- Drives a gripper's wedge through a rod: 12 mm stroke, 8 bar on either side.
- Datum: the lower stop, height 0, piston down.
- Bores: 40 up to 25.5, then 42 up to a flat roof at 48, the upper stop.
- Rod: 13.95 diameter, end at 11, held by an M6 cap screw from below with a sealing washer 11 x 1.
- Closing spring round the rod: 32 outside, 25 inside, 45.5 long, upper end at 50; 270 N down, 414 N up.
- Rod bush: 23 diameter, down to 37.
- Air enters through the bore walls at 3 to 6 and at 45 to 48.
- Bought: X-ring 36.17 x 2.62 for the 42 bore, guide strip 4 x 1.5 for the 40 bore, magnet strip 4 x 1.5 for switches outside.
- Any turned position must work. 400 a year.

The spring's lower end falls at 50 − 45.5 = 4.5, almost on the stop, so the piston has to be a cup. It is turned from aluminium 6061-T6 and hard anodised. Rod seat and all three grooves are cut in one chucking, to keep them true.

Height is 48 − 12 = 36 mm. The 41.6 mm head carries the X-ring and the 39.4 mm skirt the guide strip and magnet; only seal and strip touch the bores. The magnet runs all round, so the piston needs no set position.

The cup is 33 mm wide inside, and its thinnest wall, behind the magnet, is 1.6 mm. A 17 mm hub centres the rod. The floor is 4.5 mm thick there; a pull of 1400 N bends it by at most 6 × 1400 × 8/(π × 17 × 4.5²) = 62 MPa.

At the stops air must still get in. The lowest 6.5 mm of skirt is reduced to 37 mm, and two notches cross the upper rim.

CAD program (CadQuery, mm):

```python
"""Piston, standing on its lower stop at z = 0. ROD_Z, ROOF_Z and SHOULDER_Z count from 4 mm below that stop."""

import cadquery as cq

SMALL_EDGE = 0.4
STROKE = 12
ROD_D = 14
ROD_Z = 15
BORE = 42
ROOF_Z = 52
ROOM_D, SHOULDER_Z = 40, 4  # the guide strip's bore, and the piston's lower stop
PISTON_D, PISTON_H, SKIRT_D, SKIRT_H = BORE - 0.4, ROOF_Z - STROKE - SHOULDER_Z, ROOM_D - 0.6, 26
LAND_LEAD, LAND_LEAD_L = 0.3, 0.7
PISTON_FOOT_D, PISTON_FOOT_H, RIM_D, RIM_H = 24, 1, 37.5, 2
HEEL_D, HEEL_H = 37, 6.5  # lets air from the inlet under the piston
NOTCH_W, NOTCH_H = 6, 1.5  # lets air across the rim
PISTON_GROOVE_D, PISTON_GROOVE_W, PISTON_GROOVE_H = 37.35, 3.15, 30.5  # heights are those of a groove's middle
STRIP_GROOVE_W = 4.15
BAND_GROOVE_D = 36.9
BAND_H = 10
MAGNET_GROOVE_D = 36.2
MAGNET_H = 21
CUP_D, CUP_FLOOR, ROD_SEAT = 33, 4.5, ROD_Z - SHOULDER_Z
HUB_D, HUB_H = 17, 20  # centres the piston on 7.5 of the ground rod
PISTON_HOLE_D, WASHER_SEAT_D, WASHER_SEAT_H = 6.4, 12, 7.5
PISTON_GROOVES = {"seal": (PISTON_GROOVE_D, PISTON_GROOVE_W, PISTON_GROOVE_H),
                  "magnet": (MAGNET_GROOVE_D, STRIP_GROOVE_W, MAGNET_H),
                  "guide band": (BAND_GROOVE_D, STRIP_GROOVE_W, BAND_H)}

head, skirt, heel, cup, hub, rod = (d / 2 for d in (PISTON_D, SKIRT_D, HEEL_D, CUP_D, HUB_D, ROD_D))
land, c = PISTON_H - RIM_H, SMALL_EDGE
piston = (
    cq.Workplane("XZ")
    .polyline([
        (WASHER_SEAT_D / 2, 0), (PISTON_FOOT_D / 2, 0), (PISTON_FOOT_D / 2, PISTON_FOOT_H),
        (heel - c, PISTON_FOOT_H), (heel, PISTON_FOOT_H + c), (heel, HEEL_H),
        (skirt - c, HEEL_H), (skirt, HEEL_H + c), (skirt, SKIRT_H),
        (head - LAND_LEAD, SKIRT_H), (head, SKIRT_H + LAND_LEAD_L),
        (head, land - c), (head - c, land), (RIM_D / 2, land), (RIM_D / 2, PISTON_H),
        (cup + c, PISTON_H), (cup, PISTON_H - c), (cup, CUP_FLOOR), (hub, CUP_FLOOR), (hub, HUB_H),
        (rod + c, HUB_H), (rod, HUB_H - c), (rod, ROD_SEAT), (PISTON_HOLE_D / 2, ROD_SEAT),
        (PISTON_HOLE_D / 2, WASHER_SEAT_H), (WASHER_SEAT_D / 2, WASHER_SEAT_H),
    ])
    .close()
    .revolve(360, (0, 0, 0), (0, 1, 0))
)
for d, width, height in PISTON_GROOVES.values():
    groove = (
        cq.Workplane("XY", origin=(0, 0, height - width / 2))
        .circle(BORE / 2)
        .circle(d / 2)
        .extrude(width)
    )
    piston = piston.cut(groove)

notch = (
    cq.Workplane("XY", origin=(0, 0, PISTON_H - NOTCH_H))
    .box(BORE, NOTCH_W, NOTCH_H, centered=(True, True, False))
)
piston = piston.cut(notch)

result = piston
```
